Pillars join the two decks of a racing drone that is opened often for repair.

- The decks' facing sides are 30 mm apart, and the pillars set that distance. The decks also clamp two camera plates between them, 30.04 mm high, which longer pillars would leave loose.
- An M3 x 8 screw enters each end through a 2 mm deck.
- Eight pillars share 24 N from the payload. Any one may take a knock in a crash.
- A camera plate comes within 3.45 mm of the axis of the front pillars, and a propeller tip within 5.5 mm.
- Every gram counts in flight.
- The need is 16,000 a year.

At 16,000 a year a plain round part from bar suits a lathe, with both ends faced to hold the 30 mm length. The camera plates are only 0.04 mm higher, and an ordinary ±0.1 mm could leave them loose, so the drawing must ask for 30 mm +0/-0.05. The load is only a few newtons each, so weight decides the material. In 6061-T6 a pillar weighs about 1.3 g; in steel, eight of them would add some 19 g.

The diameter is 5 mm. That leaves a 1 mm wall round the M3 thread and 0.95 mm to the camera plate. Going to 6 mm would halve that gap.

Each screw enters 6 mm, twice its diameter, which suits threads in aluminium that are often undone. The thread is 7.5 mm deep and the drilling 9 mm, so the screw cannot bottom. About 10 mm of solid metal remains in the middle. A diamond knurl gives fingers a grip while the screws are turned, and 0.3 mm chamfers break the ends.

CAD program (CadQuery, mm):

```python
"""Standoff."""

import cadquery as cq

M2, M3, M5, M8_FINE = 2, 3, 5, 8
PITCH = {M2: 0.4, M3: 0.5, M5: 0.8, M8_FINE: 0.5}
STANDOFF_D, STANDOFF_L, STANDOFF_CHAMFER = 5, 30, 0.3
STANDOFF_THREAD, STANDOFF_DRILLED = 7.5, 9


def turned(profile):
    """A solid of revolution about z through (diameter, z)."""
    return (
        cq.Workplane("XZ")
        .polyline([(d / 2, z) for d, z in profile])
        .close()
        .revolve(360, (0, 0), (0, 1))
    )


def tapped(size, thread, drilled):
    """Profile of a blind tapped hole from its mouth: (diameter, depth), ending in the drill's point."""
    core = size - PITCH[size]
    return [(size, 0), (size, thread), (core, thread), (core, drilled), (0, drilled + 0.3 * core)]


hole = [(0, 0), *tapped(M3, STANDOFF_THREAD, STANDOFF_DRILLED)]

result = (
    cq.Workplane("XY")
    .circle(STANDOFF_D / 2)
    .extrude(STANDOFF_L)  # diamond knurl all along
    .edges("%CIRCLE")
    .chamfer(STANDOFF_CHAMFER)
    .cut(turned(hole))
    .cut(turned([(d, STANDOFF_L - z) for d, z in hole]))
)
```
